This panel closes the right side of a machining centre's enclosure between the skirt and the window wall. It keeps coolant and chips in.

Datum, in mm: back from the enclosure's front face, up from the skirt's top.
- Skirt below and window wall above, at height 262. Each meets this panel in a level fold and is screwed to it with M6 at 300, 1,200 and 2,100 back, 19 inside the outer face.
- Front apron: its side fold runs 32 back behind this panel, with an M6 thread at 19 back, 130 up. Its bend rounds off the first 5.
- Rear wall: its fold runs from 2,370 to 2,402 back, with an M6 thread at 2,389 back, 130 up.
- A drip ledge will be welded along the inside, from 80 to 2,367 back. It slopes inward from 45 up, and 40 from the inner face its lip hangs down to 3 below the skirt's top.
- The window wall, with its share of header, doors and roof, brings about 200 kg.
- The holes lie far apart on large sheets, so their errors add up.
- 40 a year.

The load is small: 200 kg on an edge 2,397 mm long and 2.5 mm thick is 1,960 / (2,397 x 2.5) = 0.3 N/mm². What a long, low panel needs is straight edges. It is therefore a sheet of 2.5 mm S235, 262 mm high, with a 32 mm fold inward along top and bottom. The folds stiffen it and are also the seams to skirt and window wall. It is laser-cut and bent, and powder coated once the ledge is welded in.

The ends stay flat, because they lap over the side folds of apron and rear wall. The long folds stop 32 mm short of the front end and 35 mm short of the rear one, to let those folds pass behind. The panel starts 5 mm back, where the apron's bend has become flat.

Its clearance holes are 7 mm instead of 6.6, for the errors between distant screws. The top fold is tapped M6, so nobody has to hold nuts inside.

The lower screws go in from above, but the ledge roofs them over, 30 mm above the fold, and its lip hangs past the seam. The ledge's designer is therefore asked for a 20 mm hole straight above each of the three, cut before the ledge is welded in, for screw and key, and shut afterwards with a rubber plug. Cut square through the slope, the hole is 14.5 mm wide seen from above, and the screw's head is 10.5 mm. Until the ledge has these holes, the lower screws cannot be driven.

The corners are sealed at fitting. Beyond the ends of the folds the sheet stops 5 mm short of each seam, and so do skirt and window wall. That alone would leave holes 10 mm high, at least 5 mm wide at the front and 3 mm at the rear, where coolant gets out. They are filled with polyurethane sealant once the panels are screwed together.

The model, in CadQuery:

```python
"""Right lower wall, drawn lying flat: x runs back, y up from the skirt's top, z out of the enclosure."""

import cadquery as cq

OPEN_CLEARANCE = {5: 6, 6: 7}  # for screws that stand far apart
REAR_WALL_Y = 2370
SHEET_T = 2.5
FOLD = 32
APRON_Z = 490
SIDE_SEAM_Z = 752
REAR_EDGE = REAR_WALL_Y + FOLD
SEAM = 19  # from a fold's outer face to its screws

FRONT_EDGE = 5
HEIGHT = SIDE_SEAM_Z - APRON_Z
INSIDE_R = SHEET_T
OUTSIDE_R = INSIDE_R + SHEET_T
FOLD_START = FRONT_EDGE + FOLD
FOLD_END = REAR_EDGE - FOLD - 3
SCREW_D = 6
SEAM_SPOTS = [(x, -SEAM) for x in (300, 1200, 2100)]


def make_right_lower_wall():
    # flat sheet, outer face on z = 0; sealant fills the corners beyond the folds
    sheet = cq.Workplane("XY").box(
        REAR_EDGE - FRONT_EDGE, HEIGHT - 2 * OUTSIDE_R, SHEET_T, centered=False
    ).translate((FRONT_EDGE, OUTSIDE_R, -SHEET_T))

    # the two folds, drawn as one channel section
    folds = (
        cq.Workplane("YZ", origin=(FOLD_START, 0, 0))
        .moveTo(0, -FOLD)
        .lineTo(0, -OUTSIDE_R)
        .tangentArcPoint((OUTSIDE_R, OUTSIDE_R))
        .lineTo(HEIGHT - OUTSIDE_R, 0)
        .tangentArcPoint((OUTSIDE_R, -OUTSIDE_R))
        .lineTo(HEIGHT, -FOLD)
        .lineTo(HEIGHT - SHEET_T, -FOLD)
        .lineTo(HEIGHT - SHEET_T, -OUTSIDE_R)
        .tangentArcPoint((-INSIDE_R, INSIDE_R))
        .lineTo(OUTSIDE_R, -SHEET_T)
        .tangentArcPoint((-INSIDE_R, -INSIDE_R))
        .lineTo(SHEET_T, -FOLD)
        .close()
        .extrude(FOLD_END - FOLD_START)
    )

    # clearance holes at the front and rear seams
    side_holes = (
        cq.Workplane("XY")
        .pushPoints([(SEAM, 620 - APRON_Z), (REAR_WALL_Y + SEAM, 620 - APRON_Z)])
        .circle(OPEN_CLEARANCE[SCREW_D] / 2)
        .extrude(-SHEET_T)
    )
    # clearance holes in the lower fold; each needs an access hole in the drip ledge above it
    lower_holes = (
        cq.Workplane("XZ")
        .pushPoints(SEAM_SPOTS)
        .circle(OPEN_CLEARANCE[SCREW_D] / 2)
        .extrude(-SHEET_T)
    )
    # tapped holes in the upper fold
    upper_holes = (
        cq.Workplane("XZ", origin=(0, HEIGHT, 0))
        .pushPoints(SEAM_SPOTS)
        .circle(SCREW_D / 2)
        .extrude(SHEET_T)
    )
    return sheet.union(folds).cut(side_holes).cut(lower_holes).cut(upper_holes)


result = make_right_lower_wall()
```
